A soldering iron must lean anywhere from 2 to 38 degrees off the vertical while its tip stays on one point. This part links the iron to its hanger and sets that lean; all radii and angles are from the tip. The iron's back plate lies 32 mm beside the iron's axis and has two M4 threads at 175 mm radius, 3 degrees to each side of the axis. The fixed hanger lies on the opposite face. It has two M5 threads at 175 mm, 80.5 and 85.5 degrees up from the horizontal, and a curved tongue on that radius, 11.94 mm wide and 1.8 mm high. The iron leans away from those threads. The load is 24 N on the iron's axis. Setters reclamp it often; 300 a year.

An arc centred on the tip lets the iron lean without moving the tip. The part is a band of 175 mm mean radius, 24 mm wide and 6 mm thick, from 46 to 102 degrees when the iron leans by 6.

Guiding and clamping are kept apart. A groove 12 mm wide and 2 mm deep runs on the tongue with 0.06 mm of play and keeps the motion true. A 5.5 mm slot in its floor only passes the M5 screws. Its centre line spans 41.4 degrees: 36 for the lean, 5 for the spacing of the screws, and a little play.

The two M4 holes are countersunk into the groove's floor, so the heads lie below the tongue.

It is milled from bar in two set-ups and anodised. 7075 is harder than 6061 and bruises less under screw heads that are loosened and tightened often. The load is small: the 24 N at 32 mm makes 0.8 N m across the band. At 38 degrees of lean it also passes 124 mm from the M5 screws and makes 3 N m in the band's plane, which bends the slotted section with only 5 MPa.

The model, in FreeCAD:

```python
"""Arc bracket. Centred on the tip, so that tilting the iron leaves the tip in place. The groove guides it, the slot only passes the screws.
Drawn with the iron leaning by 6 degrees; x = 0 is the face on the iron's back plate, 32 mm beside the tip."""

import math
import FreeCAD as App
import Part
from FreeCAD import Vector


def pm(half, middle=0):
    """The two places that lie half to each side of a middle."""
    return (middle - half, middle + half)


def polar(radius, angle):
    return Vector(0, radius * math.cos(math.radians(angle)), radius * math.sin(math.radians(angle)))


CLEARANCE = {2: 2.4, 3: 3.4, 4: 4.5, 5: 5.5, 6: 6.6, 8: 9}
TILT = 6
ARC_R, ARC_W, ARC_T, ARC_ANGLES = 175, 24, 6, (46, 102)
ARC_GROOVE = (12, 2)
HANGER_ANGLES = pm(2.5, 83)
TILT_RANGE = [-4.1, 32]
TILT_BOLTS = [polar(ARC_R, a) for a in pm(3, 90 + TILT)]
X = Vector(1, 0, 0)


def arc_edge(radius, start, end):
    return Part.Arc(polar(radius, start), polar(radius, (start + end) / 2), polar(radius, end)).toShape()


def arc_band(width, start, end, round_ends=False):
    """A piece of a ring about the tip, on the arc's radius."""
    inner, outer = pm(width / 2, ARC_R)
    if round_ends:
        start_tip = polar(ARC_R, start) + polar(width / 2, start - 90)
        end_tip = polar(ARC_R, end) + polar(width / 2, end + 90)
        start_edge = Part.Arc(polar(inner, start), start_tip, polar(outer, start)).toShape()
        end_edge = Part.Arc(polar(outer, end), end_tip, polar(inner, end)).toShape()
    else:
        start_edge = Part.LineSegment(polar(inner, start), polar(outer, start)).toShape()
        end_edge = Part.LineSegment(polar(outer, end), polar(inner, end)).toShape()
    return Part.Face(Part.Wire([start_edge, arc_edge(outer, start, end), end_edge, arc_edge(inner, end, start)]))


first, last = ARC_ANGLES
slot_start = HANGER_ANGLES[0] - TILT_RANGE[1] + math.degrees((CLEARANCE[5] - 5) / 2 / ARC_R)

arc = arc_band(ARC_W, first, last).extrude(X * ARC_T)
corners = [e for e in arc.Edges if isinstance(e.Curve, Part.Line) and abs(e.Length - ARC_T) < 1e-6]
arc = arc.makeFillet(3, corners)

arc = arc.cut(arc_band(CLEARANCE[5], slot_start, 90, round_ends=True).extrude(X * ARC_T))

# The groove runs out at both ends
floor = ARC_T - ARC_GROOVE[1]
groove = arc_band(ARC_GROOVE[0], first - 1, last + 1).extrude(X * ARC_GROOVE[1])
arc = arc.cut(groove.translated(X * floor))

hole_r, head_r = CLEARANCE[4] / 2, 4.48  # ISO 10642 M4
sink = head_r - hole_r  # 90 degree countersink
for spot in TILT_BOLTS:
    arc = arc.cut(Part.makeCylinder(hole_r, ARC_T, spot, X))
    arc = arc.cut(Part.makeCone(hole_r, head_r, sink, spot + X * (floor - sink), X))

result = arc
Part.show(result)
```
